- Purpose: close the pocket under a drone's right front arm hinge, where a shell screw is driven from below. It comes off for repair.
- Datum: the axis of the pocket's fixing boss, at the level of the surrounding underside; u outboard, v aft, heights upward (mm).
- Pocket corners (u, v): (-4.7, -18.6), (4.2, -24.8), (4.2, 3.0), (-4.7, 13.4). The ceiling is at 3.8.
- Fixing boss: 3.2 across, ends at 1.8, with a 1.1 pilot hole.
- Hinge boss: 6.4 across at (0.1, -10.6), ends at 1.1.
- Shell screw: its head at (0.6, -19.2) comes down to 2.4.
- Below: a folded rotor passes, so nothing may stand more than 1 mm below the underside.
- Load: handling only. Outdoor use, visible from below.
- Quantity: 60,000 a year.

This is a cover with no load but a thumb, so a flat PC-ABS moulding is enough, in the shell's colour.

The plate follows the pocket with 0.12 mm of gap all round, so it drops in without force. It is 1.1 mm thick: its outer face then lies flush, and its inner face rests on the hinge boss, 10.6 mm from the screw. That second support stops it from rocking. The shell screw's head stays 1.3 mm clear.

One 1.4 mm thread-forming screw holds it. A 4.9 mm boss rises from the plate to meet the fixing boss at 1.8 mm, and a 3.0 mm well sinks the head to a seat 0.9 mm thick. The well is 0.9 deep and a pan head is 1.15 high, so the head stands 0.25 mm proud. The passing rotor allows that, and a deeper well would thin the seat.

The mould parts at the underside, with one core pin for the well.

The part in FreeCAD (millimetres):

```python
"""Hinge cap right, drawn where it sits in the drone: the brief's datum is at (-27.4, -2.0, 27.6), with u toward -x, v toward +y and heights toward +z. The left cap is drawn first, then mirrored."""

import math
import FreeCAD as App
import Part
from FreeCAD import Vector

DRAFT = 1.0
SMALL_CLEAR = 1.6
SMALL_WELL = 3.0
SEAM = 32.6
SHELF_UNDER = 27.6
CAP_PLAN, CAP_SCREW_AT, CAP_THICK, CAP_SEAT = [(22.7, -20.6), (31.6, -26.8), (31.6, 1), (22.7, 11.4)], (27.4, -2.0), 1.1, 28.5


def outline(points, z, inset=0.0):
    """A closed wire at height z through anticlockwise corners (x, y), drawn in by inset."""
    corners, drawn = [Vector(x, y, z) for x, y in points], []
    for k, corner in enumerate(corners):
        before = (corner - corners[k - 1]).normalize()
        after = (corners[(k + 1) % len(corners)] - corner).normalize()
        turn = before.getAngle(after)
        inward = Vector(-before.y - after.y, before.x + after.x, 0).normalize()
        drawn.append(corner + inward * (inset / math.cos(turn / 2)))
    return Part.makePolygon(drawn + [drawn[0]])


def drafted(points, inset, start, end, draft=DRAFT):
    """The outline at height start, drawn up to height end and narrowing on the way."""
    narrowing = (end - start) * math.tan(math.radians(draft))
    return Part.makeLoft([outline(points, start, inset), outline(points, end, inset + narrowing)], True, True)


def post(at, start, end, d, draft=DRAFT):
    """A boss, d across at start and narrowing toward end."""
    length = end - start
    return Part.makeCone(d / 2, d / 2 - length * math.tan(math.radians(draft)), length, Vector(at[0], at[1], start))


def pin(at, start, end, d):
    return Part.makeCylinder(d / 2, end - start, Vector(at[0], at[1], start))


def make_hinge_cap_left():
    cap = drafted(CAP_PLAN, 0.12, SHELF_UNDER, SHELF_UNDER + CAP_THICK)
    cap = cap.fuse(post(CAP_SCREW_AT, SHELF_UNDER + 0.5, CAP_SEAT + 0.9, SMALL_WELL + 1.9)).removeSplitter()
    cap = cap.cut(pin(CAP_SCREW_AT, SHELF_UNDER, CAP_SEAT, SMALL_WELL))
    cap = cap.cut(pin(CAP_SCREW_AT, SHELF_UNDER, SEAM, SMALL_CLEAR))
    return cap


piece = make_hinge_cap_left()

result = piece.mirror(Vector(0, 0, 0), Vector(1, 0, 0))
Part.show(result)
```
